Each jet outlet of a pool robot needs a lid that the jet opens and that falls shut when the pump rests for 3 s. Suction then holds it closed.

From the robot's centre at floor level: the window is 26 mm wide, from y -113.5 to -85, in a recess 32.1 mm wide and 1.5 deep that ends at y -77.75 and runs out level in front at z 114. The cap's outer face passes (y, z) = (-121, 113), (-115, 120), (-108, 127), (-99.5, 135), (-89.5, 142.5), (-78, 148) at x 0. It curves across too, and lies 0.5 to 0.8 mm lower at x ±15.8. The closed lid should lie flush with it.

Two lugs stand on the cap from x ±9.3 to ±13. Their outer faces have 2.7 mm bores at y -72.5, z 152.8, bottomed at x ±11.2, with a lead-in groove from the front bottomed at x ±12.1. A roof on each lug stops the lid at 70°.

The jet carries about 1 kg/s. Full sun and chlorine. 100,000 a year, fitted by hand.

The lid sits in full sun, so it is ASA. One injection moulding includes the hinge pins, which leaves nothing to corrode or lose.

The plate is 31.6 mm wide and 1.6 thick and follows the cap's curve. It fills the recess and stands 0.15 mm proud. It overlaps the window by 2.8 mm at each side, which is the seat that suction pulls it onto. Four shallow grooves cross its face.

Two ears, 2.5 mm thick, reach up outside the lugs. Each has an inward pin of 2.4 mm, loose by 0.3 mm in its bore so that grit washes through. The pins' tips are cones and stand 0.6 mm deeper than the groove's floor. The ears spring apart by that much as the lid is pushed in, then click into the bores.

ASA is only some 7% heavier than water, so the closing force is very small. Whether the lid shuts in 3 s must be tested.

CAD program (CadQuery, mm):

```python
"""Outlet flap. The front flap, where it lies."""

import math
import cadquery as cq

CAP = ((96, 128, 153, 2.5), (102, 122, 140, 2.5), (107, 115, 128, 2.48), (113, 108.5, 121.2, 2.45), (120, 101, 115, 2.42), (127, 93.5, 108.3, 2.42), (135, 84.5, 99.5, 2.42),
       (142.5, 73.5, 89.5, 2.45), (148, 62.5, 78, 2.5), (152.5, 50, 63, 2.45), (156, 35, 45, 2.35), (158.1, 21, 27, 2.2), (159.2, 5, 6.5, 2))
FLAP_HALF = 15.8
FLAP_Y = (-117.5, -78.0)
FLAP_SEAT = 1.5
FLAP_GROOVES, FLAP_GROOVE_HALF = (-90.0, -96.5, -102.5, -108.0), 10.3
FLAP_PIVOT = (-72.5, 152.8)
FLAP_PIN = 2.4
EAR_X = (13.3, 15.8)
PIN_TIP = 11.5
PIN_CONE = 0.8


def oval(z, a, b, n):
    """A closed curve at height z: an ellipse, or a fuller one."""
    turns = [math.radians(15 * k + 7.5) for k in range(24)]
    reach = [(abs(math.cos(t)) ** n + abs(math.sin(t)) ** n) ** (-1 / n) for t in turns]
    points = [cq.Vector(a * r * math.cos(t), b * r * math.sin(t), z) for t, r in zip(turns, reach)]
    return cq.Wire.assembleEdges([cq.Edge.makeSpline(points, periodic=True, parameters=list(range(25)))])


def inset_rows(rows, wall):
    """The rows of the surface that lies one wall further in."""
    out = []
    for k, (z, a, b, n) in enumerate(rows):
        low, high = rows[max(k - 1, 0)], rows[min(k + 1, len(rows) - 1)]
        lean = [(low[i] - high[i]) / (high[0] - low[0]) for i in (1, 2)]
        drop = wall * math.sin(math.atan(sum(lean) / 2))
        out.append((z - drop, *(v + s * drop - wall * math.hypot(1, s) for v, s in zip((a, b), lean)), n))
    return out


def cap_body(inset=0.0):
    return cq.Workplane(obj=cq.Solid.makeLoft([oval(*row) for row in inset_rows(CAP, inset)]))


flap_plan = (
    cq.Workplane("XY", origin=(0, sum(FLAP_Y) / 2, 105))
    .rect(2 * FLAP_HALF, FLAP_Y[1] - FLAP_Y[0])
    .extrude(50)
    .edges("|Z")
    .edges("<Y")
    .fillet(2.5)
)
grooves = (
    cq.Workplane("XY", origin=(0, 0, 105))
    .pushPoints([(0, v) for v in FLAP_GROOVES])
    .rect(2 * FLAP_GROOVE_HALF, 1.2)
    .extrude(50)
    .edges("|Z")
    .fillet(0.55)
    .cut(cap_body(0.4))
)
flap = flap_plan.intersect(cap_body(-0.15)).cut(cap_body(FLAP_SEAT - 0.03)).cut(grooves)

y, z = FLAP_PIVOT
side = (
    cq.Workplane("YZ", origin=(10, 0, 0))
    .polyline([(y, z - 2.4), (FLAP_Y[1], z - 4.4), (FLAP_Y[1], z - 5.8), (y - 11, z - 8), (y - 10.8, z - 2.4), (y - 2.6, z + 3.3), (y + 0.1, z + 2.3)])
    .close()
    .extrude(10)
    .edges(cq.selectors.NearestToPointSelector((15, y - 10.8, z - 2.4)))
    .fillet(4)
    .union(cq.Workplane("YZ", origin=(10, y, z)).circle(2.5).extrude(10))
)
ear_x = (EAR_X[0] - 0.1, EAR_X[1] - 0.05)
ear = side.intersect(
    cq.Workplane("XY", origin=(sum(ear_x) / 2, -80, z - 11))
    .rect(ear_x[1] - ear_x[0], 40)
    .extrude(16, taper=0.6)
)
pin = (
    cq.Workplane("XY", origin=(0, y, z))
    .polyline([
        (PIN_TIP, 0),
        (PIN_TIP, FLAP_PIN / 2 - 0.65),
        (PIN_TIP + PIN_CONE, FLAP_PIN / 2),
        (EAR_X[0] + 1, FLAP_PIN / 2),
        (EAR_X[0] + 1, 0),
    ])
    .close()
    .revolve(360, (0, 0, 0), (1, 0, 0))
)
ear = ear.union(pin)

result = flap.union(ear).union(ear.mirror("YZ"))
```
